A spraying drone lands on two tubular skids, and this part is what touches the ground.

- Sits on a round tube of 22.2 mm diameter, on a straight run 57 mm long between two bends of 45 mm radius.
- Goes on from the tube's end, past such bends, before the leg fittings are mounted.
- The skid's plane leans 11° from upright, to either side.
- Keeps the tube at least 9 mm off the ground.
- Carries 152 N at rest and 912 N in a hard landing.
- Must stay in place on wet ground, and bear sun, mud and crop chemicals.
- 2,000 a year.

A landing load of 912 N and a fitting path round bends both point to rubber. EPDM bears weather, and the pad is pressed in a simple mould that parts at its widest.

It is a round sleeve, 44 mm across and 36 mm long. Being round, it meets the ground in the same way whichever side the skid leans, so one pad fits everywhere. About 11 mm of rubber lies under the tube. The load spreads over 22 × 36 mm, or about 1.2 MPa.

The length leaves about 10 mm of straight tube at each end. The bore is 21 mm, 1.2 mm under the tube; the pad grips by its own stretch, with no screw or hole in the skid. A bore 0.3 mm under the tube would stretch the rubber by only 1.4%, and a moulded rubber bore of this size varies by about as much, so some pads would sit loose and wander on wet ground. At 21 mm the rubber stretches by nearly 6%, and by about 4% when the bore comes out 0.3 mm wide; soapy water helps the pad round the bends. Its outer edges are rounded to 8 mm, which leaves no sharp lip to catch in stubble.

CAD program (CadQuery, mm):

```python
"""Foot pad. z runs along the skid's tube, which lies level in use; the origin is the pad's middle."""

import cadquery as cq

SKID_D = 22.225
PAD_GRIP = 1.225  # the bore is so far under the tube, and grips it by the rubber's stretch
PAD_R = 22
PAD_LENGTH = 36

result = (
    cq.Workplane("XY")
    .circle(PAD_R)
    .extrude(PAD_LENGTH / 2, both=True)
    .edges("%CIRCLE")
    .fillet(8)
    .faces(">Z")
    .workplane(origin=(0, 0, 0))
    .hole(SKID_D - PAD_GRIP)
)
```
